Thin brass strips run round a wire cage, and wherever two strip ends meet with a 0.1 mm gap something has to bridge them out of sight. With the gap as datum, 1.6 mm wires stand about 7.1 to either side (7.4 at some joints), the strips are 9 or 13 high and 0.5 or 0.8 thick, and where an outer and an inner strip run together there is 1.6 between them. The outer strips, 0.5 thick, are embossed, which leaves hollows 0.3 deep in their backs from about 2.7 off the gap. Take the cage's whole lifting load, 60 N, as a pull along the strip; 600 are needed a year, joined at the bench by one person.

Soft solder is weak in a butt joint but good in a lap, so this is a plain brass plate soldered across the gap.

It is 11 long. The tightest pair of wires leaves 12.6 clear, so there is about 0.8 at each end. A thickness of 1.5 slips into the 1.6 between outer and inner strip. A height of 9 matches the lower strips and hides behind the taller one, so one size serves every joint.

Each end laps about 5.5 × 9 = 49 mm². The hollows of the embossing take up to 12 of that, which leaves 37. At 60 N that is 1.6 MPa, and still only 6.5 MPa if a quarter of it wets.

At 600 a year I laser cut it from sheet, with 0.5 corner radii and no bends or holes.

The model, in FreeCAD:

```python
"""Seam strap."""

import FreeCAD as App
import Part
from FreeCAD import Vector

BAND_H = 9
STRAP_L, STRAP_T = 11, 1.5  # a strap is soldered across each seam of the bands and hoops, between two wires


def oblong(x0, x1, y0, y1, z, r):
    """A block from z = 0 up to z, with its upright edges rounded."""
    block = Part.makeBox(x1 - x0, y1 - y0, z, Vector(x0, y0, 0))
    upright = [e for e in block.Edges if e.BoundBox.ZLength > z / 2]
    return block.makeFillet(r, upright)


piece = oblong(-STRAP_L / 2, STRAP_L / 2, 0, BAND_H, STRAP_T, 0.5)

result = piece
Part.show(result)
```
